An air hose that hangs straight down inside a hand pipette must be joined to the rear end of the nozzle's tube, which points backwards and 20° upward and can slide back along its own axis by up to 4 mm. The tube's end has a hole 0.9 mm across and 3 mm deep, and the soft hose, 1.6 mm outside with a 0.6 mm bore, is pushed on dry; measured level from the tube's end at rest, the corner of a fixed bracket lies 1.4 mm behind it and 8.3 mm lower, and the surface of the upright thumb stem 8.1 mm behind. The joint must be airtight at 0.1 bar and enclose little air, in damp rooms at 15 to 35 °C; yearly need 20,000.

The place of the hose comes first. Between bracket and stem there are 8.1 − 1.4 = 6.7 mm. The hose takes 1.6 mm and the tube's travel 4 × cos 20° = 3.8 mm, so 1.3 mm is left to share. I let the hose hang 2.9 mm behind the tube's end. It then clears the bracket by 0.7 mm at rest and the stem by 0.6 mm at full travel.

From the tube's direction to straight down is a turn of 90 + 20 = 110°. A soft hose forced round so tightly would tend to flatten, so a steel capillary makes the turn. It is 0.8 mm outside with a 0.15 mm wall, annealed and bent once. The radius of 2.4 mm, three times its diameter, keeps the thin wall from kinking.

In the 0.9 mm hole 0.05 mm all round is left for silver solder. Below the bend, 3.6 mm of straight capillary stretches the hose's bore from 0.6 to 0.8 mm, which seals it. About 11 mm of 0.5 mm bore holds only 2 µL of air.

The part in CadQuery (millimetres):

```python
"""Elbow, in the nozzle's frame: z runs forward along the tube's axis, x upward and square to it.

The tube's rear end at rest lies at z = -32.8.
"""

import math

import cadquery as cq

PIPE_D = 0.8
AIR_BORE = 0.5
DROOP = 20
TUBE_BACK = -32.8
ELBOW_S, ELBOW_L, ELBOW_R, ELBOW_SEAT = -35.9, 7, 2.4, 3
# straight down, in the nozzle's frame (x, z)
PLUMB = (-math.cos(math.radians(DROOP)), math.sin(math.radians(DROOP)))

start = TUBE_BACK + ELBOW_SEAT
# distance from the knee to each end of the bend
setback = ELBOW_R * math.tan(math.radians(90 + DROOP) / 2)

path = (
    cq.Workplane("XZ")
    .moveTo(0, start)
    .lineTo(0, ELBOW_S + setback)
    .tangentArcPoint(
        (PLUMB[0] * setback, ELBOW_S + PLUMB[1] * setback), relative=False
    )
    .lineTo(PLUMB[0] * ELBOW_L, ELBOW_S + PLUMB[1] * ELBOW_L)
)

elbow = (
    cq.Workplane("XY", origin=(0, 0, start))
    .circle(PIPE_D / 2)
    .circle(AIR_BORE / 2)
    .sweep(path)
)

result = elbow
```
